- Locks the setting of a transformer's pressure relief valve. A threaded adjuster presses on the valve's spring, and one turn of it shifts the opening pressure by about 6 kPa, so it must not creep.
- Datum: the adjuster's top face, at its nominal setting. The adjuster is brass.
- Both sit in a brass body with an M38 x 1.5 inside thread, which ends 5.8 mm above the datum.
- The valve's stem, 5.85 mm thick, slides on the axis. When the valve opens it rises to 4 mm above the datum and must not be touched.
- A hood closes the top 6.8 mm above the datum. The adjuster may end up 1 mm higher than nominal.
- The fitter's pin spanner suits 4 mm holes, 26 mm apart. The adjuster is turned by two such holes, right through it, and has a 6 mm bore.
- Load: the spring pushes the adjuster up with 15 N, or 24 N with the valve open.
- Outdoors under the hood, sometimes wetted by hot oil. 300 a year.

A second threaded ring, with two set screws tightened down on the adjuster, loads both threads in opposite directions and holds the setting by friction. It can be loosened and reset, which glue would make hard.

I turn it from C360 brass. It won't rust into the brass body, and the M38 x 1.5 thread cuts cleanly.

The thickness is 5.5 mm, nearly four pitches. With the adjuster 1 mm high and the ring 0.15 mm clear of it, the ring's top is at 6.65 mm, still under the hood at 6.8 mm.

The stem rises into the ring, so it has a 12 mm bore, about 3 mm clear all round. The ring doesn't guide the stem. A close bore here would be a second bearing, and could bind a valve that opens with only 15 N.

Two 4 mm holes go right through on a 26 mm circle, for the spanner that the fitter already holds. They leave 4 mm of brass to the thread's crest and 5 mm to the bore.

A plain ring can't be tightened without spoiling the setting. It covers the adjuster's own spanner holes, so nothing holds the adjuster and the ring drags it round; each quarter turn adds about 1.5 kPa. So this ring has two M3 threads right through, on an 18 mm circle, at right angles to the spanner holes. They leave 1.5 mm of brass to the bore, and their screws miss the adjuster's spanner holes however it stands.

The fitter runs the ring down until it just touches, backs it off a tenth of a turn, which is 0.15 mm, and tightens two M3 x 5 flat-point set screws, of stainless steel, onto the adjuster. They load both threads and turn neither ring. They do push the adjuster down by the play in its thread, about 0.1 mm, but that adds only 0.4 kPa. Their ends then lie about 0.75 mm below the ring's top, clear of the hood.

The model, in build123d:

```python
"""Relief lock ring."""

from build123d import *

ADJUSTER = (38, 0, 5.5)
ADJUSTER_PIN = 4
ADJUSTER_PIN_R = 13
LOCK_RING, LOCK_RING_BORE = ADJUSTER, 12  # jams the adjuster once the pressure is set
LOCK_SCREW, LOCK_SCREW_R = 3, 9  # M3, inside the circle of the adjuster's own pin holes


def stepped(steps):
    """Half the section of a turned piece, or of its bore."""
    with BuildSketch(Plane.XZ) as section:
        for d, start, end in steps:
            with Locations((0, start)):
                Rectangle(d / 2, end - start, align=Align.MIN)
    return section.sketch


def turned(outside, bore=(), low=0.5, high=0.5):
    """A stepped round piece with a chamfer at each end."""
    with BuildPart() as part:
        revolve(stepped(outside), Axis.Z)
        for end, size in ((0, low), (-1, high)):
            if size:
                chamfer(part.edges().group_by(Axis.Z)[end], size)
        if bore:
            revolve(stepped(bore), Axis.Z, mode=Mode.SUBTRACT)
    return part.part


outside = LOCK_RING
bore = LOCK_RING_BORE

with BuildPart() as part:
    add(turned([outside]))
    Hole(bore / 2)
    with PolarLocations(ADJUSTER_PIN_R, 2):  # for a pin spanner
        Hole(ADJUSTER_PIN / 2)
    with PolarLocations(LOCK_SCREW_R, 2, 90):  # threads for the set screws that press on the adjuster
        Hole(LOCK_SCREW / 2)

result = part.part
```
